- Closes a cleaning tank's case from below and carries its electronics; 4,000 a year.
- Datum: plate centre, mm. Case outside: 520 × 316.
- M4 screws into the case: (±70, ±147), (±212, ±147), (±249, ±110).
- Feet at (±235, ±133), M5, 30 mm wide, partly under the case's 18 mm lips; 460 N in all.
- Eight boards, centred at x = −160, 0, 160 and y = −90, 0, 90, except (0, 90). Each has four 4.2 mm posts at ±55, ±35.
- Fan at (0, 92), blowing down: bore 88, hub 48, M4 holes on an 82.5 square. It needs air inlets too.
- Cable ties at x = −89, 71, 231 with y = −47, 30, 100; also (−160, −45), (88, 68), (−70, 80), (−231, 80), (−70, 30), (−70, −121). The cables run along y, but along x at (−160, −45) and (−70, 80).
- No opening may pass a 12 mm finger.

Nearly everything here is a hole in a flat sheet, so I punch it on a turret from 1 mm 304 and fold nothing. At 518 × 314 mm it stays 1 mm inside the case all round. The feet reach under the case's lips, so the weight passes almost straight down and the thin plate bends little.

Boards and feet take press-in parts, in 4.2 and 6.4 mm holes, because 1 mm is too thin to tap.

The fan's grille is punched in the plate: 68 holes of 6 mm at 8 mm pitch, in a ring where the blades blow. They open 1,920 mm², but the hub hides about 190 of it; the 1,730 left is about 40% of the fan's ring, so the airflow must be tested. Air enters by twenty slots, 40 × 4 mm. A finger passes neither.

For the cables I lance fifteen small bridges, 3 mm high, out of the sheet itself. A tie goes under each, with no clip to buy.

CAD program (build123d, mm):

```python
"""Base plate."""

import math
from build123d import *

SHEET = 1
CASE_L, CASE_W = 520, 316
LIP_SCREW = 11
LONG_SCREWS, END_SCREWS = (-212, -70, 70, 212), (-110, 110)  # two flank each foot
SLOT_L, SLOT_W, SLOT_PITCH = 40, 4, 10  # vents
BASE_L, BASE_W = CASE_L - 2, CASE_W - 2
BOARD_POSTS = [(x, y) for x in (-55, 55) for y in (-35, 35)]
POST_D = 4.2
BAY_X = 160
BAY_Y = 90
DRIVERS = [(i * BAY_X, j * BAY_Y) for i, j in ((-1, 0), (-1, -1), (0, -1), (0, 0), (1, 1), (1, 0), (1, -1))]
RELAY_AT = (-BAY_X, BAY_Y)
POSTS = [(x + u, y + v) for x, y in [*DRIVERS, RELAY_AT] for u, v in BOARD_POSTS]
FAN_AT = (0, 92)
FAN_PITCH = 82.5
FAN_BORE = 88
FAN_HUB = 48
GRILLE_D, GRILLE_PITCH = 6, 8
BASE_VENTS, BASE_SLOTS = [(x, y) for x in (-80, 80) for y in (-85, -10)], 5
BRIDGE_L, BRIDGE_W, BRIDGE_H = 20, 4, 3  # lanced for cable ties
LOOM_XS, LOOM_YS = [i * BAY_X + 71 for i in (-1, 0, 1)], (100, 30, -47)  # one loom beside each column of drivers
BRIDGES = {**{(i, j): (x, y, 90) for i, x in enumerate(LOOM_XS) for j, y in enumerate(LOOM_YS)},  # x, y, angle
           "mains front": (-160, -45, 0), "mains rear": (88, 68, 90), "fan": (-70, 80, 0), "supply": (-231, 80, 90),
           "panel rear": (-70, 30, 90), "panel front": (-70, -121, 90)}
FEET = [(x, y) for x in (-235, 235) for y in (-133, 133)]
FAN_SCREWS = [(FAN_AT[0] + i * FAN_PITCH / 2, FAN_AT[1] + j * FAN_PITCH / 2) for i in (-1, 1) for j in (-1, 1)]
GRILLE = [(FAN_AT[0] + i * GRILLE_PITCH, FAN_AT[1] + j * GRILLE_PITCH) for i in range(-5, 6) for j in range(-5, 6)
          if FAN_HUB / 2 - GRILLE_D / 2 < math.hypot(i, j) * GRILLE_PITCH < FAN_BORE / 2 - GRILLE_D / 3]
BASE_SCREWS = ([(x, s * (CASE_W / 2 - LIP_SCREW)) for s in (-1, 1) for x in LONG_SCREWS]
               + [(s * (CASE_L / 2 - LIP_SCREW), y) for s in (-1, 1) for y in END_SCREWS])
CLEAR_M4 = 4.5
CLINCH_M5 = 6.4

with BuildPart() as base:
    with BuildSketch():
        Rectangle(BASE_L, BASE_W)
        for places, d in ((BASE_SCREWS + FAN_SCREWS, CLEAR_M4), (POSTS, POST_D), (FEET, CLINCH_M5), (GRILLE, GRILLE_D)):
            with Locations(*places):
                Circle(d / 2, mode=Mode.SUBTRACT)
        with Locations(*BASE_VENTS), GridLocations(0, SLOT_PITCH, 1, BASE_SLOTS):
            SlotOverall(SLOT_L, SLOT_W, mode=Mode.SUBTRACT)
        with Locations(*[Location((x, y), angle) for x, y, angle in BRIDGES.values()]):
            Rectangle(BRIDGE_L, BRIDGE_W, mode=Mode.SUBTRACT)
    extrude(amount=SHEET)
    arch = [(-BRIDGE_L / 2, 0), (BRIDGE_H - BRIDGE_L / 2, BRIDGE_H), (BRIDGE_L / 2 - BRIDGE_H, BRIDGE_H), (BRIDGE_L / 2, 0)]
    with BuildSketch(*[Plane(Location((x, y), angle) * Rot(90, 0, 0)) for x, y, angle in BRIDGES.values()]):
        Polygon(*arch[::-1], *[(u, z + SHEET) for u, z in arch], align=None)
    extrude(amount=BRIDGE_W / 2, both=True)

result = base.part
```
